Two pieces of a construction toy lie face to face, and this pin joins them through holes of 7.6 mm, each with a mouth 0.6 mm deep and 8.1 to 8.4 mm wide and, in 10 mm thick pieces, a waist of 7.48 mm that is 0.3 mm long and lies 5 mm from the joint. It must go in equally well from either end, must not hold the faces apart or slip right through, and has to stay put under 15 N yet come out at 75 N or less in a child's hand, many times over, dry and indoors. With 53 in each robot, the yearly need is 2.12 million.

A pin used by the million should be one moulding with no loose spring, so the plastic itself does the springing. Acetal suits this: it is elastic and slides dry.

- **Length:** 6.2 mm each side of the middle, enough to pass the waist at 5 mm. A groove 0.5 mm wide and 0.12 mm deep lets the waist snap in and lie free.
- **Collar:** 8 mm across and 0.5 mm high each way. It stops the pin at the hole's mouth, yet sinks into the 0.6 mm recess, so the pieces still touch.
- **Grip:** 7.69 mm in a 7.6 mm hole, on three lands. Between them the surface lies 0.04 mm lower at the collar and 0.1 mm lower near the tip, and both ends are hollow with walls of about 1.2 mm at the collar and 1.0 to 1.1 mm near the tip, so the tube can give.
- **Mould:** parted lengthwise, so that the halves lift out of the grooves; a side core hollows each end. The gate sits on one end, which touches nothing in its hole.

CAD program (CadQuery, mm):

```python
"""Anchor pin."""

from math import radians, tan
import cadquery as cq

PITCH = 10
HALF = PITCH / 2
DRAFT = 0.55
SLOPE = tan(radians(DRAFT))
HOLE_D = 7.6
MOUTH_H = 0.6
GRIP = 0.09
RELIEF_D, RELIEF_SHIFT = 8, 0.25  # the arcs between the lands, and how far off the axis their centres lie
RING = 0.12
WAIST_L, RAMP = 0.3, 0.2
PLAY = 0.2  # how much longer the groove is than the hole's waist
PEG_D = HOLE_D + GRIP
PEG_BORE = 5.3
LEAD_IN = 0.4
COLLAR_D = 8
ANCHOR_L = 6.2


def below(points):
    """(radius, z) points mirrored to the other side of z = 0."""
    return [(r, -z) for r, z in points[::-1]]


def turned(profile):
    """A body of revolution about z from (radius, z) points."""
    return cq.Workplane("XZ").polyline(profile).close().revolve(360, (0, 0), (0, 1))


def waisted(r, z, length=WAIST_L, depth=RING / 2):
    """A narrowing about z in a bore or a pin of radius r, as (radius, z) points."""
    return [(r, z - length / 2 - RAMP), (r - depth, z - length / 2), (r - depth, z + length / 2), (r, z + length / 2 + RAMP)]


def plain_tip(r, tip):
    return [(r, tip - LEAD_IN), (r - LEAD_IN / 2, tip)]


def land_reliefs(root, tip):
    """Taken off a pin's end between two heights, this leaves its three lands."""
    r, shoulder = RELIEF_D / 2, tip - LEAD_IN
    lobe = turned(
        [(0, root), (r + 1.1 * SLOPE * (shoulder - root), root), *plain_tip(r, tip), (0, tip)]
    ).translate((RELIEF_SHIFT, 0, 0))
    blank = cq.Workplane("XY", origin=(0, 0, root)).circle(PITCH / 2).extrude(tip - root)
    kept = blank
    for angle in (0, 120, 240):
        kept = kept.intersect(lobe.rotate((0, 0, 0), (0, 0, 1), angle))
    return blank.cut(kept)


COLLAR_H = MOUTH_H - 0.1  # each side: it never holds two pieces apart
COLLAR = [(COLLAR_D / 2, COLLAR_H), (PEG_D / 2, COLLAR_H)]
GROOVE = (WAIST_L + PLAY, RING)  # length and depth: the hole's waist lies free in it


def pin_end(length):
    """The pressed end of a pin from its collar to its tip, as (radius, z) points."""
    r = PEG_D / 2
    return COLLAR + waisted(r, HALF, *GROOVE) + plain_tip(r, length)


def cup(mouth, floor):
    """The cored hollow of a pin's end."""
    return [(PEG_BORE / 2 + 0.1, mouth), (PEG_BORE / 2 - 0.05, floor), (0, floor)]


def anchor_pin(length):
    """A turned pin with lands on both of its pressed ends."""
    half = pin_end(length) + cup(length, MOUTH_H)
    reliefs = land_reliefs(COLLAR_H, length)
    return turned(below(half) + half).cut(reliefs).cut(reliefs.mirror("XY"))


result = anchor_pin(ANCHOR_L)
```
